- Keeps one edge of a label web in line as it passes over a roller in a printer.
- Sits on a plastic roller 24 mm across, which turns with the web. The roller's ends are 94 mm from the web's centre line.
- The web is 168 mm wide and 0.2 mm thick. Its edge should have 0.4 mm of play on each side.
- A fixed chassis plate stands 95 mm from the web's centre line.
- The paper's edge rubs with a few newtons while the web runs at about 275 mm/s.
- Its place along the roller is set at assembly.
- 600 are needed a year.

What wears this part is the paper's edge, so I choose 6061 with an anodised skin. It is a collar turned from bar, bored and parted off, then faced on the other side.

The outside is 36 mm, which puts a wall 6 mm high beside a web only 0.2 mm thick. A slack web then has to climb well before it escapes. The rims are chamfered 0.8 mm so that they don't catch the paper during threading.

The collar is 7 mm wide. With its inner face 84.4 mm from the centre line, its outer face is at 91.4 mm, still on the roller and 3.6 mm clear of the chassis.

The bore is 24.15 mm, which slides along the roller for setting. One M4 set screw then holds it, in a wall of 5.9 mm, and a 6 mm screw ends about flush with the rim.

The bore's mouths have no chamfer, and are only deburred, by 0.05 mm at most. The set screw draws the collar over to one side, where the gap over the roller is then no more than 0.15 + 0.05 = 0.2 mm, the thickness of the web. With a chamfer of 0.5 mm the web's edge would run about 0.38 mm in under it, which would make the play nearly 0.8 mm instead of 0.4 mm and wedge the paper against the roller.

The model, in FreeCAD:

```python
"""Web guide. The origin is on the roller's axis, in the middle of the collar's width, 87.9 mm from the web's centre line; z runs along the roller."""

import FreeCAD as App
import Part
from FreeCAD import Vector

X, Z = Vector(1, 0, 0), Vector(0, 0, 1)

ROLLER_R = 12
GUIDE_D = 36
GUIDE_W = 7


def rod(d, z0, z1, way=Z):
    """Round stock, or a hole, from z0 to z1 along way."""
    return Part.makeCylinder(d / 2, z1 - z0, way * z0, way)


part = rod(GUIDE_D, -GUIDE_W / 2, GUIDE_W / 2)
part = part.makeChamfer(0.8, [e for e in part.Edges if isinstance(e.Curve, Part.Circle)])
part = part.cut(rod(2 * ROLLER_R + 0.15, -GUIDE_W / 2, GUIDE_W / 2))  # sharp mouths, deburred by 0.05 at most: the web's edge must not run in under them
part = part.cut(rod(4, 0, GUIDE_D, X))

result = part
Part.show(result)
```
